The rear bearing of a servo motor must slide along its seat as the shaft warms, but the bracket round it is die-cast aluminium, which would wear and grow away from the ring. A liner is needed between the two.

- Bracket seat: Ø58 H6, 19.5 mm deep from its mouth to a shoulder (the datum).
- Bearing outer ring: Ø52, 15 mm wide, lying 2.4 to 17.4 mm from the shoulder and entering from the mouth. A wave washer of Ø51.6 fills the 2.4 mm and pushes with 100 N.
- Radial load up to 720 N; shaft speed 3000 rpm.
- Must stay tight in the bracket from 20 to 120 °C.
- 4,000 a year.

Steel expands like the bearing ring, so the sliding fit changes less between hot and cold than in bare aluminium, which would open by 52 × 10⁻⁵ × 100 = 0.052 mm from 20 to 120 °C. The liner's bore still opens by about 0.02 mm, as the bracket's squeeze on it eases. The liner is turned from C45 tube, and its outside and bore are ground in one holding to keep them concentric.

The outside is 58.11 mm, 0.11 over the seat. From 20 to 120 °C aluminium outgrows steel by about 58 × 10⁻⁵ × 100 = 0.058 mm, so some 0.05 mm of grip is left at nominal sizes. At the loosest limits the seat is 0.019 mm over and the liner (h5) 0.013 under, and 0.11 - 0.019 - 0.013 - 0.058 = 0.02 mm of grip is still left at 120 °C; an outside of 58.09 would leave none there. Shrinking it in closes the bore by an expected 0.04 mm, so I grind that to 52.04 and it ends at 52.

The wall comes to 3 mm. The liner fills the whole 19.5 mm, so the wave washer lies inside it too. A 1 mm chamfer at the mouth leads the bearing in, and a 0.5 mm one outside at the other end leads the liner into the bracket.

The model, in FreeCAD:

```python
"""Bearing sleeve. The bearing enters at z = 0."""

import FreeCAD as App
import Part
from FreeCAD import Vector

LEAD_IN = 0.5
REAR_BOSS_Z = 23
SLEEVE_D, SLEEVE_FIT, SLEEVE_CLOSES = 58, 0.11, 0.04  # steel seat of the rear bearing, at its loosest limits still tight at 120 C; its bore closes as it is shrunk in
REAR_BEARING = (25, 52, 15)
WAVE_SEAT = 42.5  # in the rear bracket
SLEEVE_OD, SLEEVE_BORE, SLEEVE_L = SLEEVE_D + SLEEVE_FIT, REAR_BEARING[1] + SLEEVE_CLOSES, WAVE_SEAT - REAR_BOSS_Z

r, bore = SLEEVE_OD / 2, SLEEVE_BORE / 2
points = [
    Vector(bore + 2 * LEAD_IN, 0, 0),
    Vector(r, 0, 0),
    Vector(r, 0, SLEEVE_L - LEAD_IN),
    Vector(r - LEAD_IN, 0, SLEEVE_L),
    Vector(bore, 0, SLEEVE_L),
    Vector(bore, 0, 2 * LEAD_IN),
]
profile = Part.Face(Part.makePolygon(points + points[:1]))
sleeve = profile.revolve(Vector(0, 0, 0), Vector(0, 0, 1), 360)

result = sleeve
Part.show(result)
```
